On the winding shaft of a small clockwork, a gear runs free and must not wander along the shaft. Design the collar that keeps it in place and also takes the shaft's thrust against the frame.

Take the shaft's shoulder as zero. On one side is the gear's seat, 4.3 mm in diameter, and the gear (bore 4.37) needs its 0.1 mm of float there, so the collar may not pass the shoulder. On the other side the shaft has a knurl of 3.58 diameter and 4 long, led in by a cone, then a plain 3.4 journal. The steel frame plate's face is at 7.64, with a hole of 3.47; leave 0.15 of end float.

Somebody may pull on the key with 20 N. The shaft turns at about 20 rpm, oiled. Stay within 16 mm diameter. 50,000 a year.

The length follows from the float: 7.64 - 0.15 = 7.49 mm. I make it of brass, which runs well on the oiled steel plate, and form it as a cup from wire with the web pierced out, so there are hardly any chips.

The bore is 3.5 mm. It slips over the journal and grips the 3.58 mm knurl for 4 mm. With 5.5 mm outside, its end covers the gear's bore by 0.56 mm all round, and gives a 1 mm wide thrust ring at the frame.

The one delicate spot is the edge at the shoulder. A large chamfer there could let the sleeve ride over the shoulder and clamp the gear. It is only 0.15 mm, which leaves a land 0.25 mm wide; the shaft's own cone does the leading in. A 20 N pull goes through this land and not through the press fit: 20 / 3.2 mm² = 6 MPa.

The model, in FreeCAD:

```python
"""Arbor sleeve. Pressed up to the shoulder of the main wheel's seat, it keeps the wheel on that seat and takes the arbor's end thrust"""

import FreeCAD as App
import Part
from FreeCAD import Vector

MAIN_T = 0.76
END_FLOAT = 0.15  # at each plate
PLATE_X = 10
INSIDE = PLATE_X - END_FLOAT
MAIN_X = -1.5
SLEEVE_D = 5.5
SLEEVE_BORE = 3.5
WHEEL_FLOAT = 0.1
SLEEVE_EDGE = 0.15  # the bore's chamfer leaves a land for the arbor's shoulder; the lead-in is the cone on the arbor
SLEEVE_X = MAIN_X - MAIN_T - WHEEL_FLOAT


def washer(bore, outside, thickness):
    ring = Part.makeCylinder(outside / 2, thickness)
    return ring.cut(Part.makeCylinder(bore / 2, thickness))


SLEEVE_L = INSIDE + SLEEVE_X

sleeve = washer(SLEEVE_BORE, SLEEVE_D, SLEEVE_L)
bore_edge = [
    e
    for e in sleeve.Edges
    if isinstance(e.Curve, Part.Circle)
    and abs(e.Curve.Radius - SLEEVE_BORE / 2) < 1e-4
    and abs(e.CenterOfMass.z) < 1e-4
]
sleeve = sleeve.makeChamfer(SLEEVE_EDGE, bore_edge)

result = sleeve
Part.show(result)
```
